A table pump feeds an exercise glove through one hose, and this plug joins the hose to the pump's case. The user has one good hand to fit and free it.

Datum: the case wall, y outward along the socket's axis.

- Socket bore 6.8 mm, from its mouth at y = 6 to y = -6.5.
- Round the mouth is a ridge 10.8 mm in diameter with a square rear face at y = 4.2. Behind it the neck is 9.6 mm, then a 14 mm flange reaches y = 1.6.
- Seal: an O-ring, 4.5 mm inside and 1.5 mm thick.
- Hose: silicone, 6 mm outside and 3 mm bore, with a crimped ferrule 5 mm long.
- Air from -60 to 120 kPa.
- A 50 N tug on the hose must not pull it out.
- 20,000 a year, plugged in daily.

One hand has to free it, yet it must hold 50 N. Two arms with square hooks catch 0.55 mm behind the socket's ridge. They rock on 1.2 mm webs at y = 20, so a pinch on the ribbed tails lifts the hooks. A collar on the stem stops the tails after 1.3 mm, which protects the webs.

At 120 kPa the air adds 4 N to the 50 N tug, so each arm carries 27 N, 2.1 mm out from the 6 mm stem. That bends the 5.6 x 1.2 mm web with 57 N mm, or 42 MPa. Acetal takes that and springs back day after day.

The groove is 4.5 mm at its bottom, so the O-ring is squeezed from 1.5 to 1.15 mm, or 23%. The hose goes on a barb with a 4 mm stem and a 4.6 mm ridge.

The mould splits through the axis and both arms. Two pins form the bore, which narrows to 2.1 mm where they meet.

CAD program (FreeCAD, mm):

```python
"""Hose plug."""

import math

import FreeCAD as App
import Part
from FreeCAD import Vector

BARB_D, BARB_STEM, BARB_TIP, BARB_BORE, BARB_L = 4.6, 4, 3.5, 2.4, 5
SOCKET_BORE = 6.8


def barb(start):
    """The outline of a hose barb for 3 mm bore, from its root to its tip."""
    ridge = start + BARB_L / 2
    return [(BARB_STEM / 2, start), (BARB_STEM / 2, ridge - 0.2), (BARB_D / 2, ridge), (BARB_TIP / 2, start + BARB_L)]


SOCKET_OUT = 6
PLUG_NOSE = 12
PLUG_GRIP = 27
GROOVE_Y, GROOVE_W, ORING, PLUG_COLLAR_D = -3, 2.1, (4.5, 1.5), 8.8
RIDGE_R = 5.4
RIDGE_Y = 4.2
CATCH = 0.6
ARM_X, ARM_T, ARM_W, STEM_D, WEB_Y, WEB_T = RIDGE_R + 0.1, 2, 5.6, 6, 20, 1.2
GRIP_RIBS, GRIP_PITCH, GRIP_R = 4, 2.2, 0.5


def plug_bore():
    """It narrows from both ends to where the two core pins meet."""
    nose, tail = SOCKET_OUT - PLUG_NOSE, SOCKET_OUT + PLUG_GRIP + BARB_L
    return [(BARB_BORE / 2 + 0.15, nose), (BARB_BORE / 2 - 0.15, (nose + tail) / 2), (BARB_BORE / 2 + 0.05, tail)]


nose, tip, grip = SOCKET_BORE / 2 - 0.05, SOCKET_OUT - PLUG_NOSE, SOCKET_OUT + PLUG_GRIP
groove = [(radius, GROOVE_Y + side * GROOVE_W / 2) for radius, side in ((nose, -1), (ORING[0] / 2, -1), (ORING[0] / 2, 1), (nose, 1))]
stem, collar = STEM_D / 2, PLUG_COLLAR_D / 2
profile = [(nose - 0.4, tip), (nose, tip + 0.6), *groove, (nose, SOCKET_OUT), (collar, SOCKET_OUT), (collar, SOCKET_OUT + 1.5), (stem, SOCKET_OUT + 2.5),
           (stem, grip - 2), (collar - 0.2, grip - 1.5), (collar - 0.2, grip), *barb(grip), *plug_bore()[::-1]]
points = [Vector(x, y, 0) for x, y in profile]
plug = Part.Face(Part.makePolygon(points + points[:1])).revolve(Vector(0, 0, 0), Vector(0, 1, 0), 360)

hook, behind, front, rear = RIDGE_R - CATCH + 0.05, RIDGE_Y - 0.2, WEB_Y - WEB_T / 2, WEB_Y + WEB_T / 2
profile = [(1.4, rear), (1.4, front), (ARM_X, front), (ARM_X, behind), (hook, behind), (hook, behind - 0.5), (ARM_X + 0.2, behind - 2),
           (ARM_X + ARM_T, behind - 2), (ARM_X + ARM_T, grip), (ARM_X, grip), (ARM_X, rear)]
points = [Vector(x, y, 0) for x, y in profile]

# the right-angled corners of the web and the grip are rounded
fillet = 0.3
edges, last = [], points[0]
for before, corner, after in zip(points, points[1:], points[2:] + points[:1]):
    if corner.x > RIDGE_R and corner.y > front - 0.1:
        to_before = (before - corner).normalize() * fillet
        to_after = (after - corner).normalize() * fillet
        start, end = corner + to_before, corner + to_after
        middle = corner + (to_before + to_after) * (1 - math.sqrt(0.5))
        edges.append(Part.LineSegment(last, start).toShape())
        edges.append(Part.Arc(start, middle, end).toShape())
        last = end
    else:
        edges.append(Part.LineSegment(last, corner).toShape())
        last = corner
edges.append(Part.LineSegment(last, points[0]).toShape())
outline = Part.Wire(edges)

# arms and ribs taper by 0.6 degrees from the middle plane to both sides
draft = ARM_W / 2 * math.tan(math.radians(0.6))
outer = Part.Face(outline).makeOffset2D(-draft, join=2).Wires[0]
outer.translate(Vector(0, 0, ARM_W / 2))
arm = Part.makeLoft([outline, outer], True, True)
halves = [arm, arm.mirror(Vector(0, 0, 0), Vector(1, 0, 0))]

for x in (-ARM_X - ARM_T, ARM_X + ARM_T):
    for i in range(GRIP_RIBS):
        halves.append(Part.makeCone(GRIP_R, GRIP_R - draft, ARM_W / 2, Vector(x, grip - (i + 0.5) * GRIP_PITCH, 0)))

others = [half.mirror(Vector(0, 0, 0), Vector(0, 0, 1)) for half in halves]

result = plug.multiFuse(halves + others).removeSplitter()
Part.show(result)
```
